Sits in the foot of a suction cleaner, below a rocking valve wedge. It keeps the wedge in its seat and directs the incoming water at it.

- Datum: the pool floor and the foot's axis; x is positive toward the tubes.
- Wedge: 34 mm wide, rocks 18° about a line at x = 56.2, z = 111.4, with its end at radius 73. Its free side leaves a gap 23 mm high.
- The stream in that gap must run faster than in a 30 mm tube, and 10 mm stones must pass.
- Chamber round the wedge: at least 34.8 mm wide, entered through an opening x -32 to 34, 36.4 wide, at z = 33.5 to 36.
- Below: the foot pad's round mouth, 60.6 mm across, at z = 20.5, to be covered. Four screws hold the pad.
- Above: a screw boss at x = -41, face at z = 23, and a 3.4 mm peg at x = 43.
- Flow 76 to 101 L/min; chlorinated water; 50,000 a year; removable for clearing blockages.

Two jobs, holding the wedge and steering the water, fit one ASA moulding: a 2.5 mm plate with two upright cheeks.

The cheeks' top edges follow a radius of 73.8 mm about the wedge's pivot line. That leaves 0.8 mm of play in every position, so the wedge is free but can't drop out.

A 30 mm tube has 707 mm². The cheeks stand about 22 mm apart, so the open gap is 23 × 22, some 500 mm², and the water speeds up there. Three ribs on the outside of each cheek close the way along the chamber's wall.

The inlet is 26 by 21 mm with 8 mm corners. It passes the stones and aims the jet at the wedge's end.

One screw and one peg hole hold the plate. The screw lies behind the foot pad, so the pad's four screws come out first; a screwdriver does for all five. The mould parts in the plate, and the cheeks taper for release.

The model, in build123d:

```python
"""Baffle plate."""

import math
from build123d import *

wall = 2.5
draft = 1
play = 0.2  # between mouldings that nest
clear_d = 3.9
boss_d = 7.6
lean = 48
axis_z = 49
cover_z1 = 36
cover_ceiling = cover_z1 - wall
throat_x0, throat_x1, throat_y = -32, 34, 18.2
baffle_z, baffle_x0, baffle_x1, baffle_y = 20.5, -47, 48, 33.6
baffle_end_y, baffle_side_x, baffle_pad = 14, 20, 1
baffle_screw_x, baffle_peg_x, baffle_peg_d = -41, 43, 3.5
inlet_x, inlet_l, inlet_w = 1, 26, 21  # its jet strikes the flapper's end on either seat, so that the flapper starts by itself
cheek_y0, cheek_y1, cheek_x0, cheek_x1, cheek_top, cheek_play = 11, 17.3, -22, -13.5, 80, 0.8
cheek_ribs, cheek_rib_pitch = 3, 12  # they close the way between each cheek and the chamber's wall
apex_s = 84
flapper_r = 73


def sin(degrees):
    return math.sin(math.radians(degrees))


def cos(degrees):
    return math.cos(math.radians(degrees))


along = Vector(cos(lean), 0, sin(lean))
side = Plane((0, 0, axis_z), x_dir=along, z_dir=(0, -1, 0)).location  # X runs along the tubes (s), Y across them


def outline(points, plane=Plane.XY):
    """A closed figure through points (x, y) or (x, y, corner radius)."""
    area = sum(a[0] * b[1] - b[0] * a[1] for a, b in zip(points, [*points[1:], points[0]]))
    with BuildSketch(plane) as figure:
        Polygon([p[:2] for p in points][::1 if area > 0 else -1], align=None)
        for x, y, r in (p for p in points if len(p) > 2):
            fillet(figure.vertices().sort_by_distance((x, y, 0))[0], r)
    return figure.sketch


def mirrored(points):
    """Points on the +y side, followed by their images."""
    return [*points, *[(p[0], -p[1], *p[2:]) for p in reversed(points) if p[1]]]


def oblong(x0, x1, y0, y1, plane=Plane.XY, r=None):
    return outline([(x, y, r) if r else (x, y) for x, y in ((x0, y0), (x1, y0), (x1, y1), (x0, y1))], plane)


def oval(plane, x, y, a, b=None):
    with BuildSketch(plane) as figure:
        with Locations((x, y)):
            Ellipse(a, b) if b else Circle(a)
    return figure.sketch


ON = (Align.CENTER, Align.CENTER, Align.MIN)

top, apex = baffle_z + wall, (side * Pos(apex_s, 0)).position
with BuildPart() as p:
    # two arched cheeks keep the flapper's apex in its V, and narrow the open gap to less than a tube's bore, so that the water draws the flapper off its seat
    extrude(outline([(cheek_x0, top), (throat_x1 - 1.5, top), (throat_x1 - 2.5, cheek_top), (cheek_x1, cheek_top)], Plane.XZ), cheek_y1, both=True)
    extrude(oval(Plane.XZ, apex.X, apex.Z, flapper_r + cheek_play), cheek_y1, both=True, mode=Mode.SUBTRACT)
    extrude(outline(mirrored([(top, cheek_y1), (cheek_top + 4, cheek_y1 - 0.55)]), Plane.ZY), baffle_x1, both=True, mode=Mode.INTERSECT)
    extrude(oblong(throat_x0 - 2.2, throat_x1 + 2.2, -throat_y - 1.2, throat_y + 1.2, Plane.XY.offset(top), 2), cover_ceiling - top, taper=draft / 2)
    ribs = [cheek_x1 + k * cheek_rib_pitch for k in range(cheek_ribs)]
    bays = list(zip([throat_x0, *[x + wall for x in ribs]], [*ribs, throat_x1]))
    cores = [(throat_x0, throat_x1, -cheek_y0, cheek_y0), *[(*bay, *ys) for bay in bays for ys in ((cheek_y0 + wall, cheek_y1 + play), (-cheek_y1 - play, -cheek_y0 - wall))]]
    for x0, x1, y0, y1 in cores:
        loft([oblong(x0 - grow, x1 + grow, y0 - grow, y1 + grow, Plane.XY.offset(z)) for z, grow in ((top, -0.2), (cheek_top + 4, 0.35))], mode=Mode.SUBTRACT)
    # the plate covers the pad's whole mouth
    plate = mirrored([(baffle_x0, baffle_end_y, 6), (-baffle_side_x, baffle_y, 8), (baffle_side_x, baffle_y, 8), (baffle_x1, baffle_end_y, 6)])
    extrude(outline(plate, Plane.XY.offset(baffle_z)), wall)
    extrude(oval(Plane.XY.offset(baffle_z), baffle_screw_x, 0, boss_d / 2), -baffle_pad)
    extrude(oblong(inlet_x - inlet_l / 2, inlet_x + inlet_l / 2, -inlet_w / 2, inlet_w / 2, Plane.XY.offset(baffle_z), 8), wall, mode=Mode.SUBTRACT)
    for x, d in ((baffle_screw_x, clear_d), (baffle_peg_x, baffle_peg_d + play)):
        with Locations((x, 0, baffle_z - baffle_pad)):
            Cylinder(d / 2, wall + baffle_pad, align=ON, mode=Mode.SUBTRACT)

result = p.part
```
